- One long wall of a robot's hollow leg, which holds an ankle servo. The servo's lead leaves through this wall.
- Datum: the ankle axis; x to the rear, z up.
- Five neighbours are 2.7 mm thick with 2.6 mm fingers at 5.4 mm pitch:
  - top plate, underside at z 27: four, centred at x 0;
  - bottom rail, top at z −6.8: three, centred at x −3;
  - shelf rail, underside at z 16.5: two, centred at x −1.5;
  - front wall, inner face at x −12.5: six, centred at z 10;
  - removable rear cover, inner face at x 12.8: four, centred at z 13.5.
- An ear plate butts on it at x 4.1 to 6.8, above the shelf.
- The lead's plug is 7.6 × 2.5 × 14 mm and must pass above the shelf.
- A blocked ankle, 0.18 N·m, presses the 23 mm long servo case on the walls with 7.8 N.
- 1,000 a year, for classroom use.

Five neighbours enter this wall by fingers, so its job is mostly to place them. Laser cutting from 2.7 mm MDF puts all their notches and slots in one piece at one setting.

The outline is 30.4 × 39.2 mm, out to the outer faces of the top plate, bottom rail and front wall. Notches are 2.7 mm wide, 0.1 mm more than the fingers. Those at the rear are open to the edge, so the cover slides in and out.

The lead leaves between shelf and top plate, where the wall is free ahead of the ear plate. A round-ended slot of 12 × 5 mm, centred at z 23 and 2 mm forward of the axis, passes the plug end first.

That band is tight. The slot leaves 1.3 mm above the shelf's slots and 1.5 mm below the top notches. I accept these webs because the glued fingers fill the openings next to them, and the servo's 7.8 N is small.

The part in CadQuery (millimetres):

```python
"""Leg inner side, drawn flat from the ankle axis: x runs to the rear, y is the brief's z, and the sheet's thickness is along z."""

import cadquery as cq

T = 2.7  # thin MDF, a stock size in Korea; set to each batch of sheet, as the laser's kerf is
LEG_FINGER = T
RUN_PLAY = 0.3  # between pieces that move past each other
SERVO_L = 23
SERVO_NOSE = 6.5  # shaft to the near end of the case
SERVO_TAIL = SERVO_L - SERVO_NOSE
LEG_D = 25
LEG_UP = 27
LEG_TOP_FINGERS = 4
LEG_BOTTOM_FINGERS = 3
SHELF_FINGERS = 2
LEG_FRONT_FINGERS, LEG_FRONT_ROW = 6, 10
LEG_REAR_FINGERS, LEG_REAR_ROW = 4, LEG_UP / 2
LEG_DOWN = SERVO_NOSE + RUN_PLAY
BOTTOM_ROW, SHELF_ROW = -3, -1.5
LEAD_SLOT_L, LEAD_SLOT_H, LEAD_SLOT_Y, LEAD_SLOT_UP = 12, 5, -2, 23  # passes a servo plug
ALONG_X, ALONG_Y = 0, 90


def panel(x0, x1, y0, y1):
    return cq.Workplane("XY").moveTo(x0, y0).rect(x1 - x0, y1 - y0, centered=False).extrude(T)


def notches(middle, way, count, width):
    """A row of notches or slots that take the fingers."""
    return (
        cq.Workplane("XY")
        .center(*middle)
        .transformed(rotate=(0, 0, way))
        .rarray(2 * width, 1, count, 1)
        .rect(width, T)
        .extrude(T)
    )


def leg_side():
    return (
        panel(-LEG_D / 2 - T, LEG_D / 2 + T, -LEG_DOWN - T, LEG_UP + T)
        .cut(notches((0, LEG_UP + T / 2), ALONG_X, LEG_TOP_FINGERS, LEG_FINGER))
        .cut(notches((BOTTOM_ROW, -LEG_DOWN - T / 2), ALONG_X, LEG_BOTTOM_FINGERS, LEG_FINGER))
        .cut(notches((SHELF_ROW, SERVO_TAIL + T / 2), ALONG_X, SHELF_FINGERS, LEG_FINGER))
        .cut(notches((-LEG_D / 2 - T / 2, LEG_FRONT_ROW), ALONG_Y, LEG_FRONT_FINGERS, LEG_FINGER))
        .cut(notches((LEG_D / 2 + T / 2, LEG_REAR_ROW), ALONG_Y, LEG_REAR_FINGERS, LEG_FINGER))
    )


lead_slot = (
    cq.Workplane("XY")
    .center(LEAD_SLOT_Y, LEAD_SLOT_UP)
    .slot2D(LEAD_SLOT_L, LEAD_SLOT_H)
    .extrude(T)
)

result = leg_side().cut(lead_slot)
```
